Design the top surface of a drone's left wing. Coordinates in mm: x outboard from the aircraft's middle, y aft from the root leading edge, z up.

The aerofoil is fixed: 12.5% thick between the skins' inner faces, 4% camber, 2.3° incidence. The root is at x 90, chord 288, leading edge z 153, with 0.7° dihedral. The leading edge runs 1° forward; the trailing edge bends between x 330 and 450 to run 2.1° forward. From x 820 the leading edge curves aft, and from x 1030 the wing curves up, to a tip at x 1400, y 240, z 227, chord 13.

Neighbours:
- lower skin, bonded along the leading and trailing edges
- a 10 mm spar cap under you at y 80 as far as x 1045, and foam stringers at y 119, 146, 173 and 199, at y 42 as far as x 1115, and at y 227 and 255 as far as x 523
- aileron, x 572 to 1025, hinged 40 ahead of the trailing edge
- nacelle tenon, square-cornered, 39.7 wide about x 325, y 12 to 50
- two screw sleeves with 10 mm flanges at x 540, y 62 and 212

The sun may warm the skin 25 K above the frame. The workshop doesn't laminate. Quantity: 200 a year.

A skin 1.3 m long and curved both ways, at 200 a year and without laminating, points to vacuum-formed ASA, routed and painted.

The wall is 0.7 mm. Held warmth of 25 K stresses ASA to about 4.7 MPa. Between stringers 28 mm apart the sheet buckles at 3.6 × 2,100 × (0.7/28)² = 4.7 MPa, so a thinner sheet would ripple. Three wider bays fall short of that. Those from y 42 to 80 and from y 80 to 119 buckle at about 3.9 and 3.1 MPa, their curve included, and the one behind y 255, 33 mm wide at the root, at 3.4 MPa. So the skin as drawn ripples there, first at about 16 K. To stay smooth at 25 K its wall must grow to 1 mm before it is made, which lifts the weakest of the three to 5.6 MPa. Outboard of x 523 the rear bay is wider, and so is the front one outboard of x 1045, where the spar cap ends. Both may still ripple; that needs a test in the sun. Past the aileron the rear bay surely does: it is 65 mm wide, from y 199 to the trailing edge, and buckles at 0.9 MPa as drawn and at 3.6 × 2,100 × (1/65)² = 1.8 MPa with a 1 mm wall. There the frame must also gain a foam stringer at y 227, from x 1031 to 1342, which leaves 38 mm at most and 5.2 MPa.

Openings follow the neighbours:
- The aileron notch leaves 1 mm at each end and ahead of the hinge line.
- The tenon's window runs 3.5 mm past it fore and aft. The router leaves 3.5 mm corners, and the tenon's square ones would foul them otherwise.
- Two 11 mm holes clear the 10 mm flanges.

The leading edge ends square where the forming flange is trimmed off. The root edge stops at x 90.2, so that the skin doesn't hold the wing joint open.

The model, in CadQuery:

```python
"""Left upper skin."""

import cadquery as cq
from math import hypot, radians, tan

BOND = 0.1  # line of adhesive between flat faces: epoxy on wood and carbon, methacrylate on ASA
SHELL_BOND = 0.18  # and between the trimmed edges of two shells
SEAM = 0.4  # gap round hatches and covers, and at the wing root
ROUTED_R = 3.5  # least inside corner of a skin
SPAN = 2800
ROOT_X, ROOT_Z, ROOT_CHORD = 90, 153, 288  # Z at the leading edge
DIHEDRAL, NOSE_SWEEP, TAIL_SWEEP = 0.7, -1, -2.1
TAPER_X = (330, 450)  # the trailing edge turns into its sweep between these
INCIDENCE, WING_THICK, WING_CAMBER = 2.3, 0.125, 0.04
RAKE_X, RAKE_POWER = 820, 2.7  # where the leading edge starts to curve aft, and how late it bends
UPSWEEP_X, UPSWEEP_POWER = 1030, 3
TIP_Y, TIP_Z, TIP_CHORD = 240, 227, 13
WING_SKIN = 0.7
WING_STATIONS = [*range(150, 1230, 60), 1220, 1265, 1305, 1338, 1364, 1384, SPAN // 2]
AILERON_X = (572, 1025)
AILERON_CHORD = 40
TAILPLANE_Z = 400
SURFACE_GAP = 1
BOOM_X = 540
SADDLE_Y = (62, 212)
NACELLE_X = 325
NACELLE_RIB_WIDTH = 44
NACELLE_RIB_WALL = 2
TENON_Y = (12, 50)
Z = cq.Vector(0, 0, 1)


def about(middle, size):
    return middle - size / 2, middle + size / 2


def wider(limits, by):
    return limits[0] - by, limits[1] + by


def half_thickness(u):
    """NACA four-digit thickness at the share u of the chord, for a section one unit thick."""
    return 5 * (0.2969 * u**0.5 - 0.126 * u - 0.3516 * u**2 + 0.2843 * u**3 - 0.1036 * u**4)


def wing_edges(x):
    """Leading edge Y, trailing edge Y and leading edge Z of the wing at x."""
    def straight(at):
        run, blend = at - ROOT_X, TAPER_X[1] - TAPER_X[0]
        taper = min(max(at - TAPER_X[0], 0), blend) ** 2 / (2 * blend) + max(at - TAPER_X[1], 0)
        return run * tan(radians(NOSE_SWEEP)), ROOT_CHORD + taper * tan(radians(TAIL_SWEEP)), ROOT_Z + run * tan(radians(DIHEDRAL))

    (nose, tail, z), tip = straight(x), straight(SPAN / 2)
    rake = max(0, (x - RAKE_X) / (SPAN / 2 - RAKE_X)) ** RAKE_POWER
    rise = max(0, (x - UPSWEEP_X) / (SPAN / 2 - UPSWEEP_X)) ** UPSWEEP_POWER
    return nose + (TIP_Y - tip[0]) * rake, tail + (TIP_Y + TIP_CHORD - tip[1]) * rise, z + (TIP_Z - tip[2]) * rise


def wing_point(x, u):
    """A point on the inside of the wing's upper skin."""
    nose, tail, z = wing_edges(x)
    chord = tail - nose - WING_SKIN
    camber = WING_CAMBER * 5.2 * u * (1 - u) * (1 - 0.5 * u)
    height = chord * (camber + WING_THICK * half_thickness(u) - u * tan(radians(INCIDENCE)))
    return cq.Vector(x, nose + WING_SKIN + u * chord, z + SHELL_BOND / 2 + height)


SHARES = [(k / 14) ** 2 for k in range(15)]  # points along a chord, closer at the nose


def curve(points):
    return cq.Edge.makeSpline(points, parameters=list(range(len(points))))


def skin_point(x, u, depth):
    """A point of the aerofoil, depth outside the skin's inner face."""
    if u == 0:
        out = cq.Vector(0, -1, 0)
    elif u == 1:
        out = Z
    else:
        along = wing_point(x, min(u + 1e-6, 1)) - wing_point(x, max(u - 1e-6, 0))
        out = cq.Vector(0, -along.z, along.y).normalized()
    lean = (wing_point(x, u) - wing_point(x - 0.01, u)).dot(out) / 0.01
    return wing_point(x, u) + out * (depth * min(hypot(1, lean), 3))


def skin_points(x, depth=0.0):
    """The upper side of the aerofoil at x."""
    return [skin_point(x, u, depth) for u in SHARES]


WING_LOFT = [ROOT_X + SEAM / 2, *WING_STATIONS]


def wing_section(x):
    """The leading edge ends square, where the flange is trimmed off."""
    inner, outer = skin_points(x), skin_points(x, WING_SKIN)
    top = outer[0] + Z * WING_SKIN
    face = [top, *(p + Z * max(0.0, top.z - p.z) if k < 4 else p for k, p in enumerate(outer[1:]))]
    return cq.Wire.assembleEdges([
        curve(face),
        cq.Edge.makeLine(face[-1], inner[-1]),
        curve(inner[::-1]),
        cq.Edge.makeLine(inner[0], outer[0]),
        cq.Edge.makeLine(outer[0], top),
    ])


SCREW_WELL = 11  # hole in a skin over a screw sleeve


def opening(plane, xs, ys):
    """A routed opening between two values of each coordinate."""
    return (
        cq.Workplane(plane)
        .center(sum(xs) / 2, sum(ys) / 2)
        .rect(abs(xs[1] - xs[0]), abs(ys[1] - ys[0]))
        .extrude(TAILPLANE_Z)
        .edges("|Z")
        .fillet(ROUTED_R)
    )


# What the skin leaves open for the aileron: X along the hinge line, -Y to the leading edge turned about
inner_end, outer_end = (cq.Vector(x, wing_edges(x)[1] - AILERON_CHORD, 0) for x in AILERON_X)
hinge_plane = cq.Plane(origin=(inner_end + outer_end) * 0.5, xDir=inner_end - outer_end, normal=(0, 0, 1))
aileron_notch = opening(
    hinge_plane,
    wider(about(0, AILERON_X[1] - AILERON_X[0]), SURFACE_GAP),
    (SURFACE_GAP, -2 * AILERON_CHORD),
)

# In the upper skin, for the nacelle's tenon and leads
NACELLE_RIB_X = about(NACELLE_X, NACELLE_RIB_WIDTH)
nacelle_window = opening(
    cq.Plane.XY(),
    wider(NACELLE_RIB_X, 2 * BOND - NACELLE_RIB_WALL),
    wider(TENON_Y, ROUTED_R),
)

WING_WELLS = [(BOOM_X, y) for y in SADDLE_Y]
wells = cq.Workplane("XY").pushPoints(WING_WELLS).circle(SCREW_WELL / 2).extrude(TAILPLANE_Z)

wing_skin = cq.Solid.makeLoft([wing_section(x) for x in WING_LOFT])

result = cq.Workplane(obj=wing_skin).cut(aileron_notch).cut(nacelle_window).cut(wells)
```
